Needed: the axle of a robot thumb's last joint. Take x along the joint's axis, with 0 in the middle.

An aluminium fork carries it. The right cheek runs from x = 5.1 to 10.5 and has a reamed hole of 3.97 mm; the left one runs from −10.5 to −5.1, with a hole of 2.5 mm. Between them the thumb's tip turns on two ball bearings, 4 x 7 x 2 mm, whose outer faces lie at ±4.9. Their thin rings must not be strained when the axle goes in from the right.

The bearings together bring up to 90 N across the axle. Nothing may stand out of the fork's flanks. The hand is used in a dry lab; 20 a year.

The axle must be tight in the fork yet slide through the bearings, so its fits decide everything. The main diameter is ground to 3.985 to 3.990 mm, and drawn at the upper limit: it is 0.010 to 0.015 mm under the bearings' nominal bore and 0.015 to 0.020 mm over the right cheek's hole. It presses there only, over about 5 mm.

The bearings set the upper limit: an ordinary one's bore may be up to 0.008 mm under 4 mm, and the axle clears every such bore by at least 0.002 mm. At 3.995 mm it would suit the nominal bore, but be 0.003 mm too big to slide through the smallest, and strain the ring.

The left end steps down to 2.49 mm and slips into its hole. The shoulder, at x = −5.1, stops on the left cheek's inner face, so the press stroke ends by itself. Beside the shoulder the thin end has a groove, 0.5 mm wide and 0.1 mm deep, in which the grinding wheel runs out. In a plain corner the wheel would leave a small radius, which would ride on the hole's edge and hold the shoulder off, and the right end has only 0.1 mm to spare. Chamfers of 0.3 mm lead both diameters in.

The ends lie 0.6 mm below the left flank and 0.1 mm below the right one.

Strength is no issue: each bearing brings 45 N, 1.2 mm from its cheek. The groove doesn't touch the hole, so on the left the arm is 1.7 mm, which bends even the groove's 2.29 mm with only about 65 MPa. Wear and fit matter more, so it is 420 stainless, turned in one chucking, hardened, and then ground on both diameters.

CAD program (OpenSCAD, mm):

```openscad
// Thumb end pin. It is drawn along z, which is the joint's x axis; z = 0 is the joint's middle.

$fn = 96;

LEAD_IN = 0.3;
PIN_D = 4;
PIN_END_D = 2.5;
PIN_SLIP = 0.01;  // the main diameter is drawn at its upper limit: grind to 3.985 to 3.990
// beside the shoulder, where the grinding wheel runs out
UNDERCUT_W = 0.5;
UNDERCUT_DEEP = 0.1;
UNDERCUT_R = 0.05;
THUMB_END_HALF = 10.5;
PIN_SUNK = 0.6;
PLAY = 0.2;
CORE_HUB = 4.9;


// Points of an arc about (x, y), from angle a to angle b.
function arc(x, y, r, a, b, steps = 12) =
    [for (k = [0:steps]) let (t = a + (b - a) * k / steps) [x + r * cos(t), y + r * sin(t)]];


module pin_section(half, cheek_t, end_d = PIN_END_D, sunk = PIN_SUNK) {
    end = (end_d - PIN_SLIP) / 2;
    r = (PIN_D - PIN_SLIP) / 2;
    tip = sunk - half;
    shoulder = cheek_t - half;
    undercut_x = end - UNDERCUT_DEEP + UNDERCUT_R;
    undercut = concat(
        [[end, shoulder - UNDERCUT_W]],
        arc(undercut_x, shoulder - UNDERCUT_W + UNDERCUT_R, UNDERCUT_R, 270, 180),
        arc(undercut_x, shoulder - UNDERCUT_R, UNDERCUT_R, 180, 90)
    );
    polygon(concat(
        [[0, tip], [end - LEAD_IN, tip], [end, tip + LEAD_IN]],
        undercut,
        [[r - LEAD_IN, shoulder], [r, shoulder + LEAD_IN], [r, half - 0.1], [0, half - 0.1]]
    ));
}


rotate_extrude()
    pin_section(THUMB_END_HALF, THUMB_END_HALF - CORE_HUB - PLAY);
```
